- Closes the right wing of a 35 kg unmanned aircraft and carries its outline to an end.
- Datum: the leading edge at the panel's end face; outward, aft and up are positive, in mm.
- Panel end: flat-bottomed section, inside chord 180, about 24 high, in skins 0.5 thick. The outside must run on without a step.
- The leading edge arrives sweeping back by about 1 in 12.
- Inside the skins, the last 14 mm before the end face are free; webs and spar begin beyond. The upper skin is bonded on last.
- Room: up to 200 outwards.
- Load: 18 N of lift in a 3.5 g gust, about 50 outside the end face.
- Rain, sun, knocks in handling. It stays on for life.
- 80 a year.

This shape curves in every direction and tapers to an edge, and there are 80 right-hand ones a year. I sinter it in PA12, which needs no tool and survives knocks, and paint it with the wing.

The tip is 130 mm long. Its leading edge sweeps back by 146 mm, the chord shrinks to 16 mm, and the end rises by 18 mm.

At the panel's end the outside matches the skins' outer face. From there a plug reaches 14 mm inwards between the skins, all the room there is. It has the section of the panel's end less 0.1 mm for glue, and the panel widens inwards, so only the mouth is tight. Sintering can stray by 0.3 mm, so the plug is tried dry and sanded where it stands proud. It is then laid in the lower skin, and the upper one is bonded down over it. The outside can stray as much and leave a step at the skins, so the joint is filled and the tip sanded flush before painting. The bond covers roughly 2 × 170 × 14 = 4,800 mm², plenty for 18 N.

The body is hollow with 1.7 mm walls, 1.1 mm in the plug, and open through the plug, so loose powder comes out. The 1.7 mm are measured in the section: at the cavity's outer end the leading edge sweeps back by about 1.7 to 1, and its wall thins to 1.7 / √(1 + 1.7²) = 0.9 mm. That can still be sintered, and the solid end backs it. The last 35 mm are solid, as is the rear 22 mm of the section, where a cavity would be too thin.

The part in FreeCAD (millimetres):

```python
"""Wing tip right.

x runs outwards from the aircraft's middle, y forward (not aft) and z up from the lower skin's inner face. The brief's datum lies at (2080, -31.5, 7.2).
"""

import math
import FreeCAD as App
import Part
from FreeCAD import Vector

UP, DOWN = 1, -1
GLUE = 0.1  # bond line
PRINT_WALL = 1.2
SPAN = 4420
SKIN = 0.5
WING_TOP = ((0, 4), (1.25, 6.3), (2.5, 7.5), (5, 9.1), (10, 11.1), (15, 12.3), (20, 13.1), (30, 13.5), (40, 13.2), (50, 12.1), (58, 10.8), (66, 9))
WING_BOTTOM = ((0, 4), (1.25, 2.2), (2.5, 1.7), (5, 1.1), (10, 0.5), (15, 0.2), (20, 0.05), (28, 0))
TIP_X = 2080
TIP_LE, TIP_TE = -32, -212
TIP_ROWS = ((2120, -43, -212, 0), (2150, -60, -210, 2), (2175, -89, -205, 6), (2195, -134, -199, 12), (SPAN / 2, -178, -194, 18))  # x, leading edge, trailing edge, rise
TIP_PLUG = 14

WING_FOIL = {UP: WING_TOP, DOWN: WING_BOTTOM}


def flat_slope(foil, way):
    u, v = foil[way][-1]
    return v / (100 - u)


def flat_point(foil, way, ahead, wall):
    """A point of the straight rear flank, so far ahead of the trailing edge and wall outside the mould line."""
    slope = flat_slope(foil, way)
    return Vector(0, ahead, slope * ahead + way * wall * math.hypot(1, slope))


def clamped_spline(points, ends, knots):
    """A smooth cubic that meets each point at its knot, with the given derivatives at both ends."""
    steps = [b - a for a, b in zip(knots, knots[1:])]
    gaps = [0.0, *steps, 0.0]
    rests, ratios = [points[0] + ends[0] * (steps[0] / 3)], [0.0]
    for i in range(1, len(points) - 1):
        a, b, c, d = gaps[i - 1:i + 3]
        before = c * c / (a + b + c)
        after = b * b / (b + c + d)
        own = c * (a + b) / (a + b + c) + b * (c + d) / (b + c + d)
        pivot = own - before * ratios[-1]
        rests.append((points[i] * (b + c) - rests[-1] * before) * (1 / pivot))
        ratios.append(after / pivot)
    poles = [points[-1], points[-1] - ends[1] * (steps[-1] / 3)]  # from the rear to the nose
    for rest, ratio in zip(rests[::-1], ratios[::-1]):
        poles.append(rest - poles[-1] * ratio)
    poles.append(points[0])
    curve = Part.BSplineCurve()
    curve.buildFromPolesMultsKnots(poles[::-1], [4] + [1] * (len(points) - 2) + [4], knots, False, 3)
    return curve


def flank(foil, way, chord, wall, ahead):
    """One side of a section: a curve from the nose, then a straight that ends so far ahead of the trailing edge."""
    points = [Vector(0, chord * (1 - u / 100), chord * v / 100) for u, v in foil[way]]
    run = [0.0]
    for a, b in zip(points, points[1:]):
        run.append(run[-1] + (b - a).Length / chord)
    ends = [Vector(0, 0, way * chord), Vector(0, -1, -flat_slope(foil, way)).normalize() * chord]
    edge = clamped_spline(points, ends, run).toShape()
    ways = [edge.tangentAt(p) for p in run]
    points = [p + Vector(0, t.z, -t.y) * (way * wall) for p, t in zip(points, ways)]
    points[0] += Vector(0, 0, wall * foil[way][0][1] / 100)
    curve = clamped_spline(points, ends, run)
    return curve, Part.LineSegment(points[-1], flat_point(foil, way, ahead, wall))


def foil_outline(foil, chord, wall=0.0, ahead=None, one_curve=False):
    """A section in the YZ plane with its trailing edge at the origin; one_curve runs the nose through in one edge."""
    ahead = -wall if ahead is None else ahead
    top, top_line = flank(foil, UP, chord, wall, ahead)
    bottom, bottom_line = flank(foil, DOWN, chord, wall, ahead)
    rear = Part.LineSegment(top_line.EndPoint, bottom_line.EndPoint)
    if one_curve:
        top.join(bottom)
        curves = [top, top_line, rear, bottom_line]
    else:
        curves = [top, top_line, rear, bottom_line, bottom]
    return Part.Wire([c.toShape() for c in curves])


rows = ((TIP_X, TIP_LE, TIP_TE, 0), *TIP_ROWS)
outside = [foil_outline(WING_FOIL, nose - tail, SKIN).translated(Vector(x, tail, rise)) for x, nose, tail, rise in rows]
room = [foil_outline(WING_FOIL, nose - tail, -PRINT_WALL, 22).translated(Vector(x, tail, rise)) for x, nose, tail, rise in rows[:4]]

tip = Part.makeLoft(outside, True, False, False, 8)

# plug, bonded between the skins
plug = foil_outline(WING_FOIL, TIP_LE - TIP_TE, -GLUE, 10, one_curve=True).translated(Vector(TIP_X, TIP_TE, 0))
tip = tip.fuse(Part.Face(plug).extrude(Vector(-TIP_PLUG, 0, 0)))

tip = tip.cut(Part.makeLoft(room, True, False, False, 8))
tip = tip.cut(Part.Face(room[0]).extrude(Vector(-TIP_PLUG, 0, 0)))

result = tip
Part.show(result)
```
